Design the underside of a housing for valves and a circuit board behind the left hip of an exoskeleton. From the hip axis, x runs rearward, y inboard and z up. As worn, the housing leans 15° forward. The upper half meets it at z = -12, with screws at (160, -34.5), (176, 36), (342.5, 2) and (342.5, 70). It hangs from an aluminium arm with M4 threads at x 230 and 270, y 0, z -3. The board, 76 × 56 mm, is centred at (273, 63), its underside at z -30 and its holes 4.5 mm from its edges. A gasketed lid, 84 × 64 mm, closes over it at z -10. Leads leave through rubber seals 11 mm high: two of 27 mm, at (258, 32.5) and (313.5, 63), and one of 12 mm, at (267, 93.5). Rain and leaked oil must run out, but never reach the board. Room: x 135 to 355, y -60 to 100, down to z -60. 20 a year.

The shell has to be wet in one part and dry in another. The board gets its own well with a 3 mm rim that rises to the lid's gasket. It leaves 1 mm round the board, and three notches in it take the lead seals.

Outside the well, water collects on the floor. Two 2.2 mm ribs stiffen it beneath the mounting posts and divide it into three bays, so each bay has its own 4 mm drains, six in all; one of them ends in a spout. At its forward lean, the rear bay runs out at the spout. Upright, its floor is lowest at x 299, 1.3 mm below the spout's mouth, and the spout alone would leave about 1 ml there. So this bay has a second drain at its lowest point, at (299, -20).

Two 13 mm posts reach up to the arm's threads. All screws go in from below, with sunk heads, so the lid needs no holes.

Slanting walls, posts and a well in one thin shell would need a costly mould, and 20 a year can't repay one. Printed in PA12 powder, it needs no supports. The walls are 2.2 mm, and the outside is painted.

CAD program (CadQuery, mm):

```python
"""Left housing tray."""

import math
import cadquery as cq

SWAY_Z = 26
CLEAR = {2.5: 2.9, 3: 3.4, 4: 4.5, 5: 5.5, 6: 6.6, 8: 9}
WALL = 2.2  # sintered covers
SIDES = (-1, 1)


def polar(radius, degrees, about=(0, 0)):
    return about[0] + radius * math.cos(math.radians(degrees)), about[1] + radius * math.sin(math.radians(degrees))


def heading(a, b):
    return math.degrees(math.atan2(b[1] - a[1], b[0] - a[0]))


BOARD_MARGIN = 4.5
BEAM_HALF = 29
TRAY_BOLTS, TRAY_RIB_TOP = (230, 270), -24  # a rib crosses the tray at each
DRAINS, DRAIN_D, SPOUT_AT, SPOUT = [(x, -20) for x in (170, 221, 239, 261, 299)], 4, (277, -28), (7, -51)  # the spout, its diameter and its end; with it, a drain lies on both sides of each rib, one more near the front, and one where the rear bay is lowest
LEG_BOARD, LEG_BOARD_AT = (76, 56), (273, 63, -30)
WELL = (84, 64)
WELL_WALL = 3
WELL_TOP = -10
LEAD_Z = -15.5
LEAD_PITCH = 6
LEG_SOCKETS = dict(zip(("leg loom", "hip encoder", "hip load pin", "pressure sensor", "trunk", "bypass valve", "knee valve", "hip valve", "hip bypass valve"), range(-30, 19, 6)))
POD_SEAM, POD_INBOARD, POD_FACET = -12, 95, ((291, -54), (349, -14))
POD_ROWS = [(141, -50, -22, 67), (166, -54, -28, 78), (222, -54, -42, 83), (299, -54, -47, 80), (349, -54, -31, 65)]  # x, outer face, bottom, top
POD_NECK = [(231, -38), (318, -42), (349, -28), (349, 60), (316, 72), (231, 74)]
POD_SCREWS = [(160, -34.5), (176, 36), (342.5, 2), (342.5, 70)]


def inset(points, by):
    """An anticlockwise polygon with every side moved inward."""
    moved = []
    for before, here, after in zip(points[-1:] + points[:-1], points, points[1:] + points[:1]):
        way = heading(before, here)
        half = ((heading(here, after) - way + 180) % 360 - 180) / 2
        moved.append(polar(by / math.cos(math.radians(half)), way + half + 90, here))
    return moved


def pins(points, top, d, depth):
    """Upright cylinders at (x, y) that reach down from the top."""
    return cq.Workplane("XY", origin=(0, 0, top)).pushPoints(points).circle(d / 2).extrude(-depth)


def housing_skin(wall=0):
    """The rear housing of the left hip arm, or the room in it."""
    sections = []
    for k, (x, outer, bottom, top) in enumerate(POD_ROWS):
        points = [(outer + 12, -8), (-35, bottom), (28, bottom), (42, bottom + 16), (42, top - 20), (24, top), (-36, top), (outer, top - 34), (outer, 12)]
        at = x + wall * ((k == 0) - (k == len(POD_ROWS) - 1))
        sections.append(cq.Wire.makePolygon([cq.Vector(at, y, z) for y, z in inset(points, 1.05 * wall)], close=True))
    (x0, y0), (x1, y1) = POD_FACET
    facet = (
        cq.Workplane(cq.Plane(origin=(x0, y0, -60), xDir=(x1 - x0, y1 - y0, 0), normal=(0, 0, 1)))
        .center(40, (wall - 60) / 2)
        .rect(120, wall + 60)
        .extrude(160)
    )
    neck = (
        cq.Workplane("XZ", origin=(0, 10, 0))
        .polyline(inset(POD_NECK, wall))
        .close()
        .extrude(-(POD_INBOARD - wall - 10))
    )
    return cq.Workplane(obj=cq.Solid.makeLoft(sections, True)).cut(facet).union(neck)


def housing_tray():
    """The housing below its seam, with the bosses that join it to the hood."""
    room = housing_skin(WALL).cut(pins(POD_SCREWS, POD_SEAM + 1, 9, 60))
    above = cq.Workplane("XY", origin=(250, 20, POD_SEAM)).rect(300, 200).extrude(120)
    return housing_skin().cut(room).cut(above)


def seal_body(name):
    """A seal's room through the well's wall; the lid's gasket bears on its top."""
    x, y, _ = LEG_BOARD_AT
    long, wide = ((side - WELL_WALL) / 2 for side in WELL)
    plane, at = {
        "sensors": ("XZ", (x - 15, y - wide)),
        "valves": ("YZ", (x + long, y)),
        "trunk": ("XZ", (x + LEG_SOCKETS["trunk"], y + wide)),
    }[name]
    half, top = LEAD_PITCH * (1 if name == "trunk" else 2.25), WELL_TOP - LEAD_Z
    profile = cq.Sketch().rect(2 * half, 2 * top).vertices("<Y").fillet(2)
    return cq.Workplane(plane, origin=(*at, LEAD_Z)).placeSketch(profile).extrude(WELL_WALL, both=True)


def leg_board_screws():
    return [
        (LEG_BOARD_AT[0] + a * (LEG_BOARD[0] / 2 - BOARD_MARGIN), LEG_BOARD_AT[1] + b * (LEG_BOARD[1] / 2 - BOARD_MARGIN))
        for a in SIDES
        for b in SIDES
    ]


def make_left_housing_tray():
    posts, post_top = [(x, 0) for x in TRAY_BOLTS], SWAY_Z - BEAM_HALF
    board_screws, board_z = leg_board_screws(), LEG_BOARD_AT[2]

    rib_end = LEG_BOARD_AT[1] - WELL[1] / 2 + 1
    inside = (
        cq.Workplane("XY", origin=(0, 0, -60))
        .pushPoints([(x, (rib_end - 60) / 2) for x in TRAY_BOLTS])
        .rect(WALL, rib_end + 60)
        .extrude(TRAY_RIB_TOP + 60)
        .union(pins(posts, post_top, 13, 60))
        .union(pins(board_screws, board_z, 7, 30))
        .union(pins(board_screws, board_z - 2, 9.4, 30))
        .intersect(housing_skin(WALL / 2))
    )

    rim = (
        cq.Workplane("XY", origin=(*LEG_BOARD_AT[:2], -60))
        .rect(*WELL)
        .rect(WELL[0] - 2 * WELL_WALL, WELL[1] - 2 * WELL_WALL)
        .extrude(WELL_TOP + 60)
        .intersect(housing_skin())
    )

    part = housing_tray().union(inside).union(rim)
    for name in ("sensors", "valves", "trunk"):
        part = part.cut(seal_body(name))
    part = part.cut(pins(posts, post_top, CLEAR[4], 60)).cut(pins(posts, post_top - 5, 8.5, 60))
    for points, top in ((POD_SCREWS, POD_SEAM), (board_screws, board_z)):
        part = part.cut(pins(points, top, 3.2, 60)).cut(pins(points, top - 4, 6.4, 60))
    part = part.union(pins([SPOUT_AT], SPOUT[1] + 6.5, SPOUT[0], 6.5))
    return part.cut(pins([*DRAINS, SPOUT_AT], TRAY_RIB_TOP, DRAIN_D, 40))


result = make_left_housing_tray()
```
